Design the rolling link of a small camera gimbal. It is turned by the roll motor behind it and holds the pitch motor beside the camera head. From the head's centre (x to the motor's side, y to the rear, z up), the roll motor's turning face is at y = 32.5, with M2 threads at z = ±5. The pitch motor lies on the x axis, 17 mm across, from x = 15.5 to its fixed face at 27.5, with M2 threads at z = ±5; its bell turns.

The head swings back to y = 26. On its far side a separate arm carries the head's bearing and is screwed on at x = −13, so that the head can be put in from there. The link round the roll motor has a track, 8.5 to 10.6 mm in radius with its floor at y = 36, spanning 141 degrees with its middle toward +x, to limit roll to 48 degrees each way; the head has a 3 mm lug on its end face at x = 22.5, at 8.9 to 10.1 mm radius round the x axis, spanning 45 degrees with its middle to the rear when the head is level, to be stopped 3 degrees beyond 45 up and 120 down. Four 0.7 mm leads with plugs pass from the roll shaft to the pitch axis. Motors give 0.008 N m. 300 a year.

With torques of 0.008 N m, stiffness and room matter more than strength. PA12 printed in powder gives the seats, duct and stops in one light piece.

The back is a web 5.5 mm thick and 14 mm high. Its front face is at y = 27, 1 mm clear of the swinging head. It widens to an 18 mm boss where the roll motor is screwed on. A curved arm leads to a 23 mm pod round the pitch motor, whose base stands in a pilot 3 mm deep while the bell turns in an 18 mm bore.

The leads run in a 2.8 mm duct with a 2 mm slit along it, so they are laid in with their plugs fitted.

At the joint, two 1.7 mm holes take thread-forming screws, and a 2.7 mm socket between them locates the other arm. A lug on the back and a track in the pod's inner face stop roll and pitch before the leads are strained.

The model, in FreeCAD:

```python
"""Yoke."""

import math

import FreeCAD as App
import Part
from FreeCAD import Vector

M2_CLEAR = 2.4
SERVO_D = 17
SERVO_L = 12
SERVO_SCREW = 5
SERVO_ROOM = 18
SERVO_WALL = 2.5
POD_D = 23
POD_FROM = 23
POD_TO = 31
YOKE_H = 14
YOKE_Y = 27
ROLL_FACE, PITCH_FACE = 32.5, 15.5
GIMBAL_RANGE = {"yaw": (-90, 90), "roll": (-45, 45), "pitch": (-45, 120)}  # degrees; pitch counts up as minus and down as plus
STOP_R, STOP_H, STOP_ARC, STOP_PLAY, OVERRUN = (8.9, 10.1), 3, 45, 0.5, 3  # stop lugs, and the degrees that their tracks run on past the range
YOKE_SPLIT, YOKE_SCREWS = -13, [(30, -3.5), (30, 3.5)]
COLLAR_X = POD_FROM - 0.5
DUCT_SLIT = 2  # the ducts are open along their length, so that leads are laid in with their plugs on
X, Y, Z = Vector(1, 0, 0), Vector(0, 1, 0), Vector(0, 0, 1)


def frame(origin, x_dir, z_dir):
    return App.Placement(origin, App.Rotation(x_dir, z_dir.cross(x_dir), z_dir, "ZXY"))


def rounded_wire(points, radii):
    """Lines through points, with a radius (or 0) for each point between the ends."""
    edges = []
    start = points[0]
    for before, corner, after, radius in zip(points, points[1:], points[2:], radii):
        end = corner
        if radius:
            a = (before - corner).normalize()
            b = (after - corner).normalize()
            half = a.getAngle(b) / 2
            end = corner + a * (radius / math.tan(half))
            middle = corner + (a + b).normalize() * (radius / math.sin(half) - radius)
            leave = corner + b * (radius / math.tan(half))
            edges.append(Part.LineSegment(start, end).toShape())
            edges.append(Part.Arc(end, middle, leave).toShape())
            start = leave
        else:
            edges.append(Part.LineSegment(start, end).toShape())
            start = end
    edges.append(Part.LineSegment(start, points[-1]).toShape())
    return Part.Wire(edges)


def outline(corners, z=0):
    """A closed face through corners (x, y) or (x, y, radius); the first corner is sharp."""
    points = [Vector(c[0], c[1], z) for c in corners]
    radii = [c[2] if len(c) > 2 else 0 for c in corners[1:]]
    return Part.Face(rounded_wire(points + points[:1], radii))


SERVO_ALONG_X = [(-SERVO_SCREW, 0), (SERVO_SCREW, 0)]
ROLL_STOP = frame(Vector(0, ROLL_FACE, 0), X, Y)
PITCH_STOP = frame(Vector(COLLAR_X, 0, 0), Y, X)


def sector(seat, inner, outer, height, start, arc):
    part = Part.makeCylinder(outer, height, Vector(0, 0, 0), Z, arc)
    part = part.cut(Part.makeCylinder(inner, height))
    turn = App.Placement(Vector(0, 0, 0), App.Rotation(Z, start))
    return part.transformed((seat * turn).toMatrix())


def stop_lug(seat):
    """Stands on the moving link, along the joint's axis."""
    return sector(seat, *STOP_R, STOP_H, -STOP_ARC / 2, STOP_ARC)


def stop_track(seat, joint):
    """The lug's room in the other link; its ends keep the leads from being wound up."""
    low, high = GIMBAL_RANGE[joint]
    return sector(seat, SERVO_D / 2, STOP_R[1] + STOP_PLAY, STOP_H + STOP_PLAY, low - OVERRUN - STOP_ARC / 2, high - low + 2 * OVERRUN + STOP_ARC)


def servo_screw_holes(face, depth):
    """Two counterbored holes and the cable's, going in along the z of a motor's mounting face."""
    holes = []
    for x, y in SERVO_ALONG_X:
        holes.append(Part.makeCylinder(M2_CLEAR / 2, depth, Vector(x, y, 0)))
        holes.append(Part.makeCylinder(2.15, depth, Vector(x, y, SERVO_WALL)))
    part = Part.makeCylinder(2, depth).multiFuse(holes)
    return part.transformed(face.toMatrix())


def tunnel(points, d, bend):
    points = [Vector(*p) for p in points]
    way = rounded_wire(points, [bend] * (len(points) - 2))
    section = Part.Wire(Part.makeCircle(d / 2, points[0], points[1] - points[0]))
    return way.makePipeShell([section], True, False)


ROLL_ROTOR = frame(Vector(0, ROLL_FACE, 0), Z, Vector(0, -1, 0))
PITCH_STATOR = frame(Vector(PITCH_FACE + SERVO_L, 0, 0), Z, X)
YOKE_WAY = [(0, 29.8, 0), (14.3, 29.8, 0), (26, 14.5, 0), (28.6, 6, 0), (28.6, 0, 0)]
YOKE_SLITS = [[(0, 30), (13, 29.5), (22.5, 19), (17, 15), (0, 22)], [(18.5, 24), (25.5, 15), (28.5, 6), (28.5, 0), (34, 0), (34, 28), (24, 28)]]


def yoke_side(side):
    """A pod on the pitch axis, and the arm that runs back from it to the web behind the head."""
    plan = [(24, 5), (30, 5), (29, 15, 8), (16.5, ROLL_FACE, 3), (-YOKE_SPLIT, ROLL_FACE), (-YOKE_SPLIT, YOKE_Y), (23.5, 13, 5)]
    pod = Part.makeCylinder(POD_D / 2, POD_TO - POD_FROM, Vector(side * POD_FROM, 0, 0), Vector(side, 0, 0))
    pod = pod.makeFillet(1.2, [e for e in pod.Edges if side * e.CenterOfMass.x > POD_TO - 0.1])
    arm = outline([(side * c[0], *c[1:]) for c in plan], -YOKE_H / 2).extrude(Vector(0, 0, YOKE_H))
    return pod.fuse(arm).removeSplitter()


part = yoke_side(1)
web = Part.makeBox(-2 * YOKE_SPLIT, ROLL_FACE - YOKE_Y, YOKE_H, Vector(YOKE_SPLIT, YOKE_Y, -YOKE_H / 2))
part = part.fuse(web).removeSplitter()
roll_seat = Part.makeCylinder(SERVO_ROOM / 2, ROLL_FACE - YOKE_Y, Vector(0, ROLL_FACE, 0), Vector(0, -1, 0))
part = part.fuse(roll_seat).removeSplitter()

stator_x = PITCH_FACE + SERVO_L
part = part.cut(Part.makeCylinder(SERVO_D / 2 + 0.2, 3, Vector(stator_x - 3, 0, 0), X))
# room for the turning bell
part = part.cut(Part.makeCylinder(SERVO_ROOM / 2, SERVO_L, Vector(stator_x - 3 - SERVO_L, 0, 0), X))
part = part.cut(servo_screw_holes(ROLL_ROTOR, 5.5))
part = part.cut(servo_screw_holes(PITCH_STATOR, 3.7))
part = part.cut(tunnel(YOKE_WAY, 2.8, 6))
for slit in YOKE_SLITS:
    part = part.cut(outline(slit, -DUCT_SLIT / 2).extrude(Vector(0, 0, DUCT_SLIT)))
part = part.fuse(stop_lug(ROLL_STOP)).removeSplitter()
part = part.cut(stop_track(PITCH_STOP, "pitch"))
for y, z in YOKE_SCREWS:
    part = part.cut(Part.makeCylinder(0.85, 6, Vector(YOKE_SPLIT, y, z), X))
part = part.cut(Part.makeCylinder(1.35, 2.5, Vector(YOKE_SPLIT, YOKE_SCREWS[0][0], 0), X))

result = part.removeSplitter()
Part.show(result)
```
